Moulded nylon links, 42 mm wide, form the tracks of an indoor robot, and this part hinges each one to the next. One link has 1.3 mm bores, and its outermost knuckle is 4 mm wide; the next has 1.4 mm bores and must swing freely by 27 degrees as the track goes round its wheels. The part must not creep out sideways or stand proud of the track's edges, yet a user must be able to drive it out with a drift and fit a new link. The track pulls up to 35 N. A robot holds 136, which makes 408,000 a year.

A pin with one thicker end holds itself, with no clip or second head. It is cut from C10C wire, pointed and upset in one blow, then knurled and zinc plated, which suits 408,000 a year.

The shank is 1.2 mm across and turns freely in the 1.4 mm bores. The last 3.2 mm is knurled at 1.5 mm and bites into the 1.3 mm bore of the outermost knuckle. Knurl and run-in together take 3.6 mm, so they stay inside that 4 mm knuckle and never reach the moving link.

At 41.6 mm long, the pin ends 0.2 mm inside each edge of the track. The plain end is tapered over 0.4 mm to find its way through nine knuckles. A drift on that end pushes the pin out, knurl first.

The part in CadQuery (millimetres):

```python
"""Track pin. The knurled end grips the link's outer knuckle; the rest runs free."""

import cadquery as cq

PIN_D, PIN_L = 1.2, 41.6
KNURL_D, KNURL_L = 1.5, 3.2


def turned(profile):
    """A solid of revolution about z, from (radius, z) corners."""
    return cq.Workplane("XZ").polyline(profile).close().revolve(360, (0, 0, 0), (0, 1, 0))


PIN_PROFILE = [(0, -PIN_L / 2), (PIN_D / 2 - 0.2, -PIN_L / 2), (PIN_D / 2, 0.4 - PIN_L / 2), (PIN_D / 2, PIN_L / 2 - KNURL_L - 0.4),
               (KNURL_D / 2, PIN_L / 2 - KNURL_L), (KNURL_D / 2, PIN_L / 2), (0, PIN_L / 2)]

result = turned(PIN_PROFILE)
```
